Needed: the body that holds the coil and carries the flux of an electromagnet, which lifts a 17 N pump rotor by its thrust disc. 1,000 a year. Angles run anticlockwise from the coil's lead exit, seen from the disc.

- Pull at least 50 N at 2 A with the disc landed, 0.55 mm away. Running gap 0.4 mm.
- Disc: soft magnetic, 56 mm across, with two flats 54 mm apart.
- Coil: 190 turns, a ring 32.4 to 49.6 mm across and 9 mm high, bonded in; its leads leave sideways.
- Behind: a flat housing, 74 mm across. The magnet also clamps a bearing's outer ring there, 24 mm outside; the inner ring, 15 mm bore, must turn freely.
- A sleeve 18 mm across passes through and moves 0.2 mm sideways.
- On a 66 mm circle: four M4 screws from 22.5°, two 3 mm dowels from 157.5°, two M3 screws from 67.5° whose heads may not stand out, as a ring lies on that face.
- Height at most 15 mm.

The pull settles the pole areas. At 2 A and 0.55 mm the field is 4π × 10⁻⁷ × 380 / 0.0011 = 0.43 T. The inner pole, 20 to 32 mm across, has 490 mm²; the outer one starts at 50 mm and, less the notch for the leads, overlaps the disc by about 460 mm². Together they pull about 71 N without leakage, which leaves room for losses above 50 N.

The cup is soft magnetic stainless 430, turned, with its pole face ground flat. The coil groove is 9.5 mm deep in a height of 13, so 3.5 mm of iron closes the circuit behind the coil. A 6 mm notch, as deep as the groove, lets the leads out.

The 20 mm bore clears the sleeve by 1 mm and reaches in 2 mm over the bearing's outer edge. The outside is 74 mm, to match the housing and to take the 66 mm hole circle. The M3 heads sit in counterbores 3.5 mm deep, below the pole face.

The model, in build123d:

```python
"""Upper cup. Two screws of its own hold it and the touchdown bearings while the shaft's end float is measured."""

from collections import namedtuple
from math import cos, radians, sin
from build123d import *

Bolts = namedtuple("Bolts", "m r n start")
CUP_BOLTS = Bolts(4, 33, 4, 0)
UPPER_CUP_BOLTS, DOWELS = Bolts(3, CUP_BOLTS.r, 2, 45), Bolts(3, CUP_BOLTS.r, 2, 135)
CLEARANCE = {3: 3.4, 4: 4.5, 5: 5.5, 6: 6.6}
SKIRT_D = 74
CUP_H = 13
CUP_BORE = 20
COIL_GROOVE = (32, 50, 9.5)
NOTCH_W = 6
NOTCH_AT = 112.5
CUP_SINK = (6, 3.5)
DOWEL_PLAY = 0.02


def polar(r, angle, z=0):
    return r * cos(radians(angle)), r * sin(radians(angle)), z


def circle_of(bolts, z=0):
    return [polar(bolts.r, bolts.start + 360 / bolts.n * i, z) for i in range(bolts.n)]


def turned(*corners, datum=0):
    """A solid of revolution. A corner is (diameter, height), or (diameter, height, chamfer or fillet, size)."""
    with BuildPart() as p:
        with BuildSketch(Plane.XZ) as s:
            Polygon(*[(d / 2, z - datum) for d, z, *_ in corners], align=None)
            for d, z, ease, size in (c for c in corners if len(c) == 4):
                ease(s.vertices().sort_by_distance((d / 2, z - datum, 0))[0], size)
        revolve(axis=Axis.Z)
    return p.part


def cup_holes(bolts, side):
    """Their places with the notch along x. The bolts' own angles are the pump's, seen from above; side -1 mirrors them for this cup, which hangs pole face down."""
    return circle_of(bolts._replace(start=side * (bolts.start - NOTCH_AT)))


def make_cup(height, side, *bore):
    """An axial magnet's iron, pole faces up, with a notch for the coil's leads."""
    inner, outer, depth = COIL_GROOVE
    with BuildPart() as p:
        add(turned((SKIRT_D, 0, chamfer, 0.3), (SKIRT_D, height, chamfer, 0.3), (CUP_BORE, height), *bore))
        with BuildSketch(Plane.XY.offset(height)):
            Circle(outer / 2)
            Rectangle(SKIRT_D, NOTCH_W, align=(Align.MIN, Align.CENTER))
            Circle(inner / 2, mode=Mode.SUBTRACT)
        extrude(amount=-depth, mode=Mode.SUBTRACT)
        for bolts, d in (CUP_BOLTS, CLEARANCE[CUP_BOLTS.m]), (DOWELS, DOWELS.m + DOWEL_PLAY):
            with Locations(cup_holes(bolts, side)):
                Hole(d / 2)
    return p.part


with BuildPart() as p:
    add(make_cup(CUP_H, -1, (CUP_BORE, 0)))
    with Locations((0, 0, CUP_H)), Locations(cup_holes(UPPER_CUP_BOLTS, -1)):
        CounterBoreHole(CLEARANCE[UPPER_CUP_BOLTS.m] / 2, CUP_SINK[0] / 2, CUP_SINK[1])

result = p.part
```
